A ball bearing of 50 × 80 × 16 mm locates a hollow drive shaft lengthwise in a robot's forearm. It sits flush in an 80 mm bore, 16 mm deep, in a 20 mm aluminium plate. Something must keep its outer ring in that bore.

The thrust is about 0.5 kN either way, from the shaft's weight and the friction of a sliding key at its far end. The outer ring's face starts at about 72 mm diameter; cage and inner ring inside that must stay free. Four oil holes of 10 mm pass through the plate on a 112 mm circle, at 0, 90, 180 and 270°, and must stay open. The place is bathed in gear oil. 300 pieces a year.

A flat plate does the job, because the bearing lies flush with its seat. The hole is 72 mm, so the plate overlaps the outer ring by 4 mm all round and touches nothing that turns.

The oil holes decide the outline. A round plate with room for screws would cover them. A square of 90 mm has its flats 45 mm from the centre, 6 mm short of the holes' edges, and its corners reach out between them. There it takes four M5 screws on a 98 mm circle, with nearly 7 mm of metal to the edges. Corner radii are 12 mm.

With 0.5 kN shared by four screws, 3 mm of S235 is ample. It is laser-cut in one pass with all its holes. It needs no coating, since it lives in oil.

CAD program (CadQuery, mm):

```python
"""Bearing retainer."""

import cadquery as cq

CLEAR = {5: 5.5}
TUBE_WAY_D = 72
RETAINER_SIDE, RETAINER_T = 90, 3  # it clamps the bearing that locates the A4 shaft
RETAINER_RING_R = 49

result = (
    cq.Workplane("XY")
    .rect(RETAINER_SIDE, RETAINER_SIDE)
    .extrude(RETAINER_T)
    .edges("|Z")
    .fillet(12)
    .faces(">Z")
    .workplane(origin=(0, 0, RETAINER_T))
    .hole(TUBE_WAY_D)
    .faces(">Z")
    .workplane(origin=(0, 0, RETAINER_T))
    .polarArray(RETAINER_RING_R, 45, 360, 4)
    .hole(CLEAR[5])
)
```
